Three planet gears of a track drive ride on this part, and it hands their torque to the sun gear of the next stage. Datum: a step on that sun gear, on which this part rests; z outward.

- Above the step the sun's 17 teeth (module 2.5, shift 0.3) go on for 11.5 mm, turned down to 45 mm across.
- Three planet pins with 28 mm feet are pressed in, evenly spaced on a 58.25 mm radius. The middle of each planet's bearing is at z = 24.75.
- The planets start at z = 13.5, on thrust washers 1.4 mm thick.
- A fixed plate lies 1 mm below the step.
- Around it is a ring gear with a 202 mm bore.
- Torque: 1,420 N m, both ways. Runs in gear oil.
- 240 a year.

Between the fixed plate and the washers there is room for a flat disc of 12 mm and no more. I turn it from 42CrMo4, 170 mm across, which leaves 12.7 mm of metal outside the pin bores and 16 mm to the ring gear.

The pins overhang, and that settles the material. Each carries 1,420 / 3 / 0.05825 = 8.1 kN, 18.75 mm from the disc's middle. At the edge of a 12 mm deep bore this makes about 250 MPa of pressure, too much for soft steel.

The centre is broached to fit the sun's own teeth, so the sun needs no separate spline. With 17 teeth, 3.4 mm deep and about 10.5 long, the flanks see some 110 MPa. That needs no hardening, and so the pin bores keep their places. They are bored as one set, as their spacing decides how the planets share the load.

The part in CadQuery (millimetres):

```python
"""Planet carrier. The step on the sun gear, from which the brief measures, is at z = 102 here; z points outward in both."""

import math
import cadquery as cq


def sin(degrees):
    return math.sin(math.radians(degrees))


def cos(degrees):
    return math.cos(math.radians(degrees))


def tan(degrees):
    return math.tan(math.radians(degrees))


def polar(radius, angle):
    return radius * cos(angle), radius * sin(angle)


MODULE = 2.5
INNER_SUN, INNER_SUN_SHIFT = 17, 0.3  # 1480 MPa on the sun's flanks at rated torque, 1780 with shocks
OUTER_ORBIT, OUTER_ANGLES = 58.25, (0, 120, 240)
CARRIER_PLATE_Z = 102
CARRIER_PLATE_T = 12
CARRIER_PLATE_D = 170
PLANET_PIN_FOOT = 28
SUN_SPLINE_D = 45


def involute(workplane, teeth, shift, inner, outer, backlash, module=MODULE):
    """The outline of a spur gear between two radii, with a tooth on +x; 20 degrees pressure angle."""
    pitch_r = module * teeth / 2
    base = pitch_r * cos(20)

    def half_tooth(r):
        pressure = math.acos(min(base / r, 1))
        thick = module * (math.pi / 2 + 2 * shift * tan(20)) - backlash
        return math.degrees(thick / 2 / pitch_r + tan(20) - math.radians(20) - math.tan(pressure) + pressure)

    start = max(inner, base)
    radii = [start + (outer - start) * f for f in ((0, 0.12, 0.35, 0.65, 1) if teeth < 20 else (0, 0.45, 1))]
    gear = workplane.moveTo(*polar(inner, -half_tooth(start)))
    for k in range(teeth):
        middle = 360 * k / teeth
        rise = [polar(r, middle - half_tooth(r)) for r in radii]
        fall = [polar(r, middle + half_tooth(r)) for r in reversed(radii)]
        gear = gear.lineTo(*rise[0])
        for crown, end in zip(rise[1::2], rise[2::2]):
            gear = gear.threePointArc(crown, end)
        gear = gear.threePointArc(polar(outer, middle), fall[0])
        for crown, end in zip(fall[1::2], fall[2::2]):
            gear = gear.threePointArc(crown, end)
        gear = gear.lineTo(*polar(inner, middle + half_tooth(start)))
        gear = gear.threePointArc(
            polar(inner, middle + 180 / teeth),
            polar(inner, middle + 360 / teeth - half_tooth(start)),
        )
    return gear.close()


def tip_d(teeth, shift, module=MODULE):
    return module * (teeth + 2 + 2 * shift)


PLANET_PINS = [polar(OUTER_ORBIT, angle) for angle in OUTER_ANGLES]
SUN_D = tip_d(INNER_SUN, INNER_SUN_SHIFT)
CARRIER_BORE_D = SUN_D - 4.5 * MODULE + 0.5

plate = cq.Workplane("XY", origin=(0, 0, CARRIER_PLATE_Z))

spline = involute(
    plate, INNER_SUN, INNER_SUN_SHIFT, CARRIER_BORE_D / 2 - 0.1, SUN_SPLINE_D / 2 + 0.4, 0.04
).extrude(CARRIER_PLATE_T)

pin_holes = plate.pushPoints(PLANET_PINS).circle(PLANET_PIN_FOOT / 2).extrude(CARRIER_PLATE_T)

carrier = (
    plate.circle(CARRIER_PLATE_D / 2)
    .circle(CARRIER_BORE_D / 2)
    .extrude(CARRIER_PLATE_T)
    .faces("|Z")
    .edges()
    .chamfer(0.5)
    .cut(spline)
    .cut(pin_holes)
)

result = carrier
```
